Two folding blades have to be joined to a drone motor that turns at up to 4,200 rpm, where each blade pulls outward with 4.5 kN and the pair lifts with 216 N. Heights are from the motor's flat top, where a shaft head 14.98 mm across and 5 mm high stands in the centre and M4 threads lie at (±9, ±19); the blades' eyes are 28 mm across and 10 mm thick and turn on 13 mm sleeves, 15 mm long, at x = ±36, each held by an M8 screw through a 4 mm plate on top of the sleeves at 27 mm, with a 1.6 mm washer on either side of the eye. Folded blades need a stop, the hub is rained on with farm chemicals, and 12,000 are used a year.

At 12,000 a year I cast the hub in A380 and machine only what sets the balance and the blade pull: the foot, the centre bore, the sleeve seats and the threads. Farm chemicals corrode bare A380, so the hub is painted, with the machined faces kept clear.

A 15 mm bore fits the shaft's head and centres the hub, so the four M4 screws need not. The foot is turned in the same chucking.

Each sleeve stands in a seat 13 mm across and 1.8 mm deep, with the M8 thread below it. The plate takes about half of the blade's pull at the sleeve's top. The seat takes the rest: 2,250 N on 13 x 1.8 mm, or 96 MPa. The screw clamps the sleeve solid, so the blade still turns freely.

The body is 100 x 28 mm and hollow from below, with walls of about 2.8 mm, solid bosses round the M8 threads and ribs round the bore. A post between the blades stops them when they have folded 123 degrees.

The part in build123d (millimetres):

```python
"""Propeller hub; the motor's flat top is at z = 79. With its pair of blades it is balanced as a set; the correction is left out."""

import math
from build123d import *

DIE_DRAFT = 1.5
CORE_DRAFT = 2
CLEAR_M4 = 4.5
TURN_STOCK = 0.5  # on a casting's turned faces
MOTOR_TOP = 79
PILOT = (15, 6)
HUB_BOLTS = [(x, y) for x in (-9, 9) for y in (-19, 19)]
BLADE_X = 36
BLADE_EYE = 14
BLADE_T = 10
HUB_SEAT = 92.8
HUB_EAR = 84
BLADE_WASHER = 1.6
BLADE_BOLT = 8  # tightened to 20 N m on its sleeve
PIVOT_D, PIVOT_L = 13, 15  # the sleeve that a blade turns on carries 4.5 kN of centrifugal force
BLADE_Z = HUB_SEAT + BLADE_WASHER
HUB_TOP = BLADE_Z + BLADE_T + BLADE_WASHER
PIVOT_Z = HUB_TOP - PIVOT_L
POST_X, POST_R = 5, 12  # the hub's post, on which a folded blade stops


def tan(degrees):
    return math.tan(math.radians(degrees))


def rect(x0, x1, y0, y1):
    return [(x0, y0), (x1, y0), (x1, y1), (x0, y1)]


def inset(outline, by):
    """An anticlockwise outline, moved in with mitred corners."""
    corners, moved = [Vector(p) for p in outline], []
    for a, b, c in zip(corners[-1:] + corners, corners, corners[1:] + corners[:1]):
        m, n = (Vector(0, 0, 1).cross(edge.normalized()) for edge in (b - a, c - b))
        moved.append(tuple(b + (m + n) * (by / (1 + m.dot(n))))[:2])
    return moved


def prism(outline, z0, z1, draft=0, plane=Plane.XY):
    """The outline at z0, drawn to z1 and leaning in by the draft."""
    first, last = ([plane.from_local_coords((x, y, z)) for x, y in inset(outline, abs(z - z0) * tan(draft))] for z in (z0, z1))
    sides = [(first[k - 1], first[k], last[k], last[k - 1]) for k in range(len(outline))]
    return Solid(Shell([Face(Wire.make_polygon(corners)) for corners in (first, last, *sides)]))


def peg(d, a, b, draft=0):
    """A round of diameter d at a, drawn to b and narrowing by the draft."""
    run = Vector(b) - Vector(a)
    base = Plane(Vector(a), z_dir=run)
    return Solid.make_cone(d / 2, d / 2 - run.length * tan(draft), run.length, base) if draft else Solid.make_cylinder(d / 2, run.length, base)


def turned(profile, at=(0, 0, 0), axis=(0, 0, 1)):
    """A solid of revolution from (radius, height) corners."""
    with BuildPart() as solid:
        with BuildSketch(Plane.XZ):
            Polygon(*profile, align=None)
        revolve(axis=Axis.Z)
    return solid.part.moved(Plane(Vector(at), z_dir=axis).location)


def stadium(half, r, z0, z1, draft):
    """A slot outline with its end centres at +-half, drawn from z0 to z1 with draft."""
    with BuildPart() as solid:
        with BuildSketch(Plane.XY.offset(z0)):
            SlotCenterToCenter(2 * half, 2 * r)
        extrude(amount=z1 - z0, taper=draft)
    return solid.part


def hub_skin(foot=MOTOR_TOP):
    with BuildPart() as skin:
        add(stadium(BLADE_X, BLADE_EYE + (MOTOR_TOP - foot) * tan(DIE_DRAFT), foot, HUB_SEAT, DIE_DRAFT))
        add(stadium(POST_X, POST_R + BLADE_WASHER * tan(DIE_DRAFT), HUB_SEAT, HUB_TOP - 0.5, DIE_DRAFT))  # clear of the plate, which seats on the two sleeves
        add([stadium(abs(y), 5.5, foot, HUB_EAR, DIE_DRAFT).moved(Location((x, 0, 0), 90)) for x, y in HUB_BOLTS if y > 0])  # ears
    return skin.part


cast = False

foot = MOTOR_TOP - TURN_STOCK
with BuildPart() as room:
    add(stadium(BLADE_X, BLADE_EYE - 2.8, foot, HUB_SEAT - 3, CORE_DRAFT))
    add(stadium(POST_X, POST_R - 2.6, HUB_SEAT - 3, HUB_TOP - 3.5, CORE_DRAFT))
    add([peg(17, (x, 0, foot), (x, 0, HUB_SEAT), -CORE_DRAFT) for x in (-BLADE_X, BLADE_X)], mode=Mode.SUBTRACT)  # bosses of the blade bolts
    with PolarLocations(0, 4, 45):
        add(prism(rect(PILOT[0] / 2 - TURN_STOCK, 20, -1.1, 1.1), foot, HUB_TOP, -CORE_DRAFT), mode=Mode.SUBTRACT)  # ribs, bored for the shaft's head
with BuildPart() as hub:
    add(hub_skin(foot))
    add([room.part, *(peg(CLEAR_M4 + 0.4, (x, y, foot), (x, y, HUB_EAR), CORE_DRAFT) for x, y in HUB_BOLTS)], mode=Mode.SUBTRACT)
    if cast:
        add([peg(6.4, (x, 0, foot), (x, 0, HUB_SEAT), CORE_DRAFT) for x in (-BLADE_X, BLADE_X)], mode=Mode.SUBTRACT)
    else:
        split(bisect_by=Plane.XY.offset(MOTOR_TOP))
        add(turned([(0, 0), (PILOT[0] / 2 + 0.5, 0), (PILOT[0] / 2, 0.5), (PILOT[0] / 2, PILOT[1]), (0, PILOT[1])], (0, 0, MOTOR_TOP)), mode=Mode.SUBTRACT)
        with Locations((-BLADE_X, 0, HUB_SEAT), (BLADE_X, 0, HUB_SEAT)):
            CounterBoreHole(BLADE_BOLT / 2, PIVOT_D / 2, HUB_SEAT - PIVOT_Z)  # M8, with the sleeve's seat

result = hub.part
```
